To engage a sprayer's pump, a roller on a swinging arm presses with 93 N on the back of an A-section V-belt, 13 mm wide, that runs at 15 m/s. The roller turns on one sealed 6200 bearing (10 × 30 × 9 mm), centred in the belt's plane. A sheet wall stands 13.5 mm in front of that plane, and another belt runs 12.5 mm behind it. At the end of its swing the roller's axis comes within 162 mm of the pump pulley's, whose rim is 219 mm across, and within 102 mm of the crank pulley's, 87 mm across. Dust gets in. The smallest pulley on this belt has a pitch diameter of 80 mm. Annual number: 400.

Bending a V-belt backward tires it, so the roller should be as large as its surroundings allow. At 100 mm it is larger than the belt's smallest pulley and still passes the pump pulley's rim by nearly 3 mm. The usual rule for a roller on a belt's back is a third more than that pulley, here 107 mm, which would strike the rim; so the belt will tire somewhat sooner than the rule intends.

Its face is 19 mm wide, and flat for 17.6 mm between its chamfers. That gives the 13 mm belt 2.3 mm to wander on each side, and leaves 4 mm to the wall and 3 mm to the next belt.

At about 2,900 rpm it must run true, so it is turned all over from a sawn disc of free-cutting steel and then blackened. The sides are recessed inside the rim, to a web 11 mm thick. The bearing is pressed into a 30 mm seat in the middle of the roller's width, so the belt does not tilt it, and a 2 mm lip stops it on one side.

The part in FreeCAD (millimetres):

```python
"""Jockey roller, about its axis. The bearing seats on its lip at z = 0, so the belt's plane lies at z = 4.5; the wall is on the -z side."""

import FreeCAD as App
import Part
from FreeCAD import Vector

PRESS = 0.012
BEARINGS = {6200: (10, 30, 9), 6204: (20, 47, 14), 6205: (25, 52, 15)}  # bore, outside, width; all sealed (2RS)
JOCKEY_R = 50


def corners(points):
    """The outline's points in the XZ plane. A negative third number chamfers a corner."""
    spots, out = [Vector(p[0], 0, p[1]) for p in points], []
    for k, p in enumerate(points):
        here = spots[k]
        if len(p) > 2:
            leg = -p[2]
            u = (spots[k - 1] - here).normalize()
            v = (spots[(k + 1) % len(spots)] - here).normalize()
            out += [here + u * leg, here + v * leg]
        else:
            out.append(here)
    return out


def outline(points):
    """A flat face through corner points."""
    ends = corners(points)
    return Part.Face(Part.makePolygon(ends + ends[:1]))


def turned(profile):
    """Revolves an outline of (radius, z) about z."""
    return outline(profile).revolve(Vector(0, 0, 0), Vector(0, 0, 1), 360)


JOCKEY_SEAT, JOCKEY_WEB = (BEARINGS[6200][1] - PRESS) / 2, BEARINGS[6200][2]  # for a 6200, in the plane of the belt
JOCKEY_RIM_R = JOCKEY_R - 5
JOCKEY_OVER = 5
JOCKEY_ROLLER = [(13, -2), (JOCKEY_RIM_R, -2), (JOCKEY_RIM_R, -JOCKEY_OVER, -0.5), (JOCKEY_R, -JOCKEY_OVER, -0.7),
                 (JOCKEY_R, JOCKEY_WEB + JOCKEY_OVER, -0.7), (JOCKEY_RIM_R, JOCKEY_WEB + JOCKEY_OVER, -0.5), (JOCKEY_RIM_R, JOCKEY_WEB),
                 (JOCKEY_SEAT, JOCKEY_WEB, -0.5), (JOCKEY_SEAT, 0), (13, 0)]

roller = turned(JOCKEY_ROLLER)

result = roller
Part.show(result)
```
